Under a steel box beam 300 mm high, with 20 mm corner radii, lies a 25 mm steel plate that carries a hanging robot arm and juts 120 mm out beyond each side of the beam. Four stiffeners, 210 mm to either side of the arm's axis at front and rear, tie the jutting plate to the beam's upright sides, and a crash of the arm loads each with about 10 kN up or down, some 20 mm out from the beam. A weld runs along the corner between beam and plate and must stay clear; 240 stiffeners are needed a year.

The stiffener turns a vertical force on the plate into a couple on the beam's side, so it is a tall triangle on edge. It is laser cut from 15 mm S355, which welds to both neighbours, and tumbled to take off the burr.

It stands 110 mm out on the plate, 10 mm short of the edge, which leaves room for a fillet weld round its end. It climbs 255 mm up the beam and stops 25 mm below the upper corner radius. Where it joins the beam, 10,000 × 20 / (15 × 235² / 6) gives about 1.5 MPa, so stiffness and weld length matter more than strength.

The inner corner is cut off 20 x 20 mm to pass the long weld and the beam's radius. The tips end in blunt edges of 25 and 20 mm, because a sharp point would melt away under the weld.

The part in CadQuery (millimetres):

```python
"""Pad rib, drawn lying flat: x runs out along the plate, y up the beam and z through the thickness, from the corner where the line of the beam's side meets the plate."""

import cadquery as cq

RIB_T = 15
PAD_RIB = [(20, 0), (110, 0), (110, 25), (20, 255), (0, 255), (0, 20)]

result = cq.Workplane("XY").polyline(PAD_RIB).close().extrude(RIB_T)
```
